- Keeps a silicone sleeve from slipping off a plastic pipe in a pool cleaner, where suction pulses about six times a second with peaks of 0.8 bar.
- The sleeve's bore is 28.4 mm. It is stretched over a pipe of 29 mm, which has a bead of 29.6 mm 6 mm from its end.
- Outside, the sleeve has a groove 34.4 mm across and 5 mm wide, 11 to 16 mm from the pipe's end. The shoulders beside it are 35.4 mm.
- This piece is fitted first; the pipe is then pushed in by hand.
- Struts pass by on two sides, 46.8 mm apart.
- Chlorinated water. 50,000 a year.

A plain closed ring does this without a screw or clamp that could rust or work loose. It lies past the pipe's bead, so the rubber can't lift over the bead while the ring holds it down.

The bore is 34.3 mm at its narrowest. Between ring and pipe that leaves 2.65 mm for a wall that is 3.0 mm when free, a squeeze of about a tenth, and the pipe can still be pushed in by hand.

PP stands up to chlorine. With a 2 mm wall, even 1 MPa from the rubber gives only 1 x 17.2/2 = 8.6 MPa of hoop stress. PP creeps, so the grip after some seasons is to be tested.

The ring is 5 mm wide to fill the groove and 38.5 mm across, clear of the struts. Both ends of the bore have 0.6 mm lead-ins, which help it over the shoulders. It is injection moulded with 1 degree of draft.

The model, in build123d:

```python
"""Retaining ring. Keeps the rubber from lifting over the spigot's bead; the pipe goes in through it with about 50 N"""

import math
from build123d import *

DRAFT = 1                   # on faces that a mould half leaves
LEAD_IN = 0.6
OUTLET_WALL = 2.7
SQUEEZE = 0.05
RING_W = 5
RING_T = 2
INNER_D = 29
OUTLET_R = INNER_D / 2 + OUTLET_WALL


def lean(length, angle=DRAFT):
    return length * math.tan(math.radians(angle))


def outline(points, plane=Plane.XZ):
    """A closed polygon; on XZ it is the half section (radius, height) of a round piece."""
    area = sum(a[0] * b[1] - a[1] * b[0] for a, b in zip(points, [*points[1:], points[0]]))
    return plane * Face(Wire.make_polygon(points if area > 0 else points[::-1]))


r, taper = OUTLET_R - SQUEEZE, lean(RING_W)
with BuildPart() as ring:
    revolve(outline([(r + LEAD_IN, 0), (r + RING_T + taper, 0), (r + RING_T, RING_W), (r + LEAD_IN, RING_W),
                     (r, RING_W - LEAD_IN), (r + taper, LEAD_IN)]), Axis.Z)

result = ring.part
```
